Needed: 192 a year, sixteen to a cart. Each wheel unit of a heavy transfer cart pushes up on the frame through two of these beams, which stand upright across the cart.

Heights are from the floor, y from the cart's middle line:
- Deck underside at 880, which the whole top edge meets.
- Girder web at y = 75; side band, inner face at y = 1,220. Both hold the beam's ends.
- A ledge with its top at 692 runs under the band, from y = 1,190 outward.
- A hydraulic hose crosses below at y = 1,100, its top at 668.
- Below, centred on y = 650, a steering plate turns; a block on it rises to 565 at full spring travel.

The worst load is 90 kN upward, centred on y = 650. It comes in through a square bar welded to the beam's face and to the deck.

The load sits near mid-span, so the beam should be deep there and may be shallow at the outer end, where ledge and hose need room. The lower edge runs at 600 from the web to y = 800, which leaves 35 mm over the turning block. It then slopes up to 692 at y = 950 and stays there to the band, 24 mm above the hose.

Treated as hinged at both ends, the beam sees 90 kN × 0.575 × 0.57 / 1.145 = 26 kNm. At 280 mm deep and 20 thick that is 99 MPa. Where the depth has dropped to 188 mm, 12 kNm gives about 104 MPa. Neither sum counts the deck, which helps as a top flange. S355 bears this easily.

A slope spreads the change of depth over 150 mm, where a square step would make a notch. The piece is a flat laser-cut profile, and one shape serves both sides of the cart.

The model, in CadQuery:

```python
"""Cross beam, drawn lying flat: x is the distance from the cart's middle line, y the height from the floor."""

import cadquery as cq

WIDTH = 2600
DECK_TOP = 900
DECK_T = 20
DECK_Z = DECK_TOP - DECK_T
LEDGE_Z = 680
LEDGE_T = 12
BAND_INSET = 70
BAND_T = 10
BAND_Z = LEDGE_Z + LEDGE_T
BAND_Y = WIDTH / 2 - BAND_INSET
SPINE_Y = 75
BEAM_T = 20
BEAM_Z = 600
HAUNCH_YS = (800, 950)

band = BAND_Y - BAND_T
beam = (
    cq.Workplane("XY")
    .polyline([
        (SPINE_Y, BEAM_Z),
        (HAUNCH_YS[0], BEAM_Z),
        (HAUNCH_YS[1], BAND_Z),
        (band, BAND_Z),
        (band, DECK_Z),
        (SPINE_Y, DECK_Z),
    ])
    .close()
    .extrude(BEAM_T)
)

result = beam
```
